Four of these pins carry the swinging legs and rear links of a toy robot, so 240,000 are needed a year. Distances are from the robot's mid-plane. Each pin screws into a brass M2.5 coupling whose end face is at 5 mm; a pin from the other side shares its 10 mm through thread. The pin passes a tapered hole in the pelvis, 3.82 mm wide at 5.1 mm and 4.12 mm at 17.5 mm. The pelvis ends at 22.2 mm for a leg and 29.7 mm for a link. The leg or link has a 4.15 mm bore and a recess, at least 7.4 mm wide, with its floor at 40.6 mm. It must swing 12° each way without being clamped. If the toy is lifted by one leg, 9 N acts at 37 mm. The pin must come out from the outside for repair.

The leg must stay free however hard the pin is tightened. So the pin is a shouldered screw: its shoulder seats on the coupling, 35.8 mm below the head, which leaves the head 0.2 mm clear of the recess floor. The M2.5 end is 4.5 mm long, so two pins fit in one 10 mm coupling. Its thread cannot be rolled to full depth right up to the shoulder: the last turn or two would bind in the coupling before the shoulder seats. So the pin has a neck under the shoulder, 1.8 mm wide and 1 mm long, which leaves 3.5 mm of thread.

The shank is 4 mm for the first 23.3 mm, then 3.7 mm. A plain 4 mm pin would jam in the tapered hole; the stepped one is guided near both ends.

Bending is small at the step: 9 N × 19.5 mm, on a 3.7 mm round, gives 35 MPa. The neck is the weakest place. Two pins and their coupling bear on the pelvis as one shaft, at steps 35 mm apart, so 9 N × 19.5 mm × 22.5/35 = 113 N·mm reaches the shoulder. If the neck took all of that, without help from the seated shoulder, it would see 197 MPa. Strength does not call for hard steel, but the small thread and the 2.5 mm hexagon socket gain from it in repairs. At this volume I cold head the pin in 23MnB4, turn the neck, roll the thread and then harden it. Threadlocker keeps the swing from undoing it.

The part in FreeCAD (millimetres):

```python
"""Pivot pin."""

import FreeCAD as App
import Part
from FreeCAD import Vector
from math import cos, radians, sin

HIP_PIN_D, HIP_PIN_HEAD, HIP_PIN_HEAD_X, HIP_PIN_SOCKET = 4, (6.6, 2.2), 40.8, (2.5, 1.6)
HIP_STEP_X = 17.5
HIP_TAIL_D = 3.7
HIP_THREAD, HIP_THREAD_L = (2.5, 0.45), 4.5  # the left and the right pin screw into one M2.5 standoff, up to their shoulders, with threadlocker
HIP_NECK_D, HIP_NECK_L = 1.8, 1  # under the shoulder, within the threaded end: the thread cannot be rolled right up to it
HEXAGON_STANDOFF_L = 10  # length


def polar(r, angle):
    return r * cos(radians(angle)), r * sin(radians(angle))


def outline(points):
    """A face within a closed outline of points."""
    return Part.Face(Part.makePolygon(points + points[:1]))


def turned(profile):
    """A profile of corners (r, height) turned about Z."""
    return outline([Vector(r, 0, z) for r, z in profile]).revolve(Vector(0, 0, 0), Vector(0, 0, 1), 360)


def pivot_profile(thread=HIP_THREAD[0]):
    """Along z from the underside of its head; thread is the diameter of its end."""
    r, tail, end, (head, high) = HIP_PIN_D / 2, HIP_TAIL_D / 2, thread / 2, HIP_PIN_HEAD
    step, shoulder = HIP_STEP_X - HIP_PIN_HEAD_X, HEXAGON_STANDOFF_L / 2 - HIP_PIN_HEAD_X
    tip, neck, runout = shoulder - HIP_THREAD_L, HIP_NECK_D / 2, shoulder - HIP_NECK_L
    return [(0, tip), (end - 0.3, tip), (end, tip + 0.4), (end, runout), (neck, runout), (neck, shoulder), (tail, shoulder), (tail, step - 0.6), (r, step), (r, 0), (head / 2, 0), (head / 2, high - 0.3), (head / 2 - 0.3, high), (0, high)]


def hexagon(across_flats):
    return [polar(across_flats / 2 / cos(radians(30)), angle) for angle in range(0, 360, 60)]


pin = turned(pivot_profile())
floor = HIP_PIN_HEAD[1] - HIP_PIN_SOCKET[1]
socket = outline([Vector(x, y, floor) for x, y in hexagon(HIP_PIN_SOCKET[0])]).extrude(Vector(0, 0, HIP_PIN_SOCKET[1]))

result = pin.cut(socket)
Part.show(result)
```
